At the top of each oil-filled shock absorber sits the piece that hangs it on the car and closes the cylinder. Distances run down the shock from the mounting axis.

- Mounting: a fixed 5 mm spigot, 5.4 mm long between a 7 mm shoulder and a washer. The shock swings on it.
- Screwed cap: a 9.5 mm opening from 5 to 6 mm, then a 12.25 mm bore. It must draw your piece down onto the cylinder.
- Rubber diaphragm: 12 mm across, with a rim 0.9 mm thick, lying on the cylinder's top at 8.2 mm. The rim wants about 0.2 mm of squeeze. Its domed middle hangs into the oil and moves up when the rod enters, so it needs air above it.

A landing pushes up with 200 N. Four per car make 80,000 a year, in dust and wet.

It swings a little on a plain spigot, in dust and without oil, so unfilled nylon PA6 serves as both body and bearing. It is moulded, parted at its flange, with a slide for the cross hole.

The hole is 5.25 mm and the eye is 5.2 mm wide between flats, which leaves 0.2 mm on the spigot. Under 200 N the hole sees 200/(5 x 5.2) = 8 MPa. That push lands on the lower side of the hole, where 2.6 mm of solid nylon lies below it. The crown carries only the shock's pull and is 1.4 mm thick.

The neck grows to 9 mm and passes through the cap's opening. Below it a flange, 12 mm across and 1.5 mm thick, is caught under the cap's lip. The flange ends at 7.5 mm, so 0.7 mm is left for the 0.9 mm rim: the squeeze asked for. The underside is hollowed by 2.3 mm to give the diaphragm its air.

The part in FreeCAD (millimetres):

```python
"""Shock eye."""

from math import atan2, cos, pi, radians, sin, tan
import FreeCAD as App
import Part
from FreeCAD import Vector

DRAFT = 1
SIDES = (1, -1)
EYE_R = 4
CAP_TOP = 5
CAP_LIP = 6
SPIGOT = 5
TIP_R = 3.6

# rounding of the tip, tangent to the end face and to the leaning wall
lean = atan2(4.5 - EYE_R, CAP_LIP + EYE_R)
tip_x = EYE_R - TIP_R * tan((pi / 2 - lean) / 2)
tip_z = -EYE_R + TIP_R
mid = (pi / 2 + lean) / 2
arc_start = Vector(tip_x, 0, -EYE_R)
arc_mid = Vector(tip_x + TIP_R * cos(mid), 0, tip_z - TIP_R * sin(mid))
arc_end = Vector(tip_x + TIP_R * cos(lean), 0, tip_z - TIP_R * sin(lean))

outline = Part.makePolygon([
    arc_end,
    Vector(4.5, 0, CAP_LIP),
    Vector(6, 0, CAP_LIP),
    Vector(6, 0, CAP_LIP + 1.5),
    Vector(4, 0, CAP_LIP + 1.5),
    Vector(3.4, 0, CAP_LIP - 0.8),
    Vector(0, 0, CAP_LIP - 0.8),
    Vector(0, 0, -EYE_R),
    arc_start,
])
tip = Part.Arc(arc_start, arc_mid, arc_end).toShape()
profile = Part.Face(Part.Wire([tip] + outline.Edges))
part = profile.revolve(Vector(0, 0, 0), Vector(0, 0, 1), 360)

# flats on both sides of the eye, which thins towards its tip by the draft
top = CAP_TOP - 0.8
for s in SIDES:
    points = [
        Vector(-6, s * 2.6, top),
        Vector(-6, s * 6, top),
        Vector(-6, s * 6, top - 9),
        Vector(-6, s * (2.6 - 9 * tan(radians(DRAFT))), top - 9),
    ]
    flat = Part.Face(Part.makePolygon(points + points[:1])).extrude(Vector(12, 0, 0))
    part = part.cut(flat)

part = part.cut(
    Part.makeCylinder((SPIGOT + 0.25) / 2, 6, Vector(0, -3, 0), Vector(0, 1, 0))
)

result = part
Part.show(result)
```
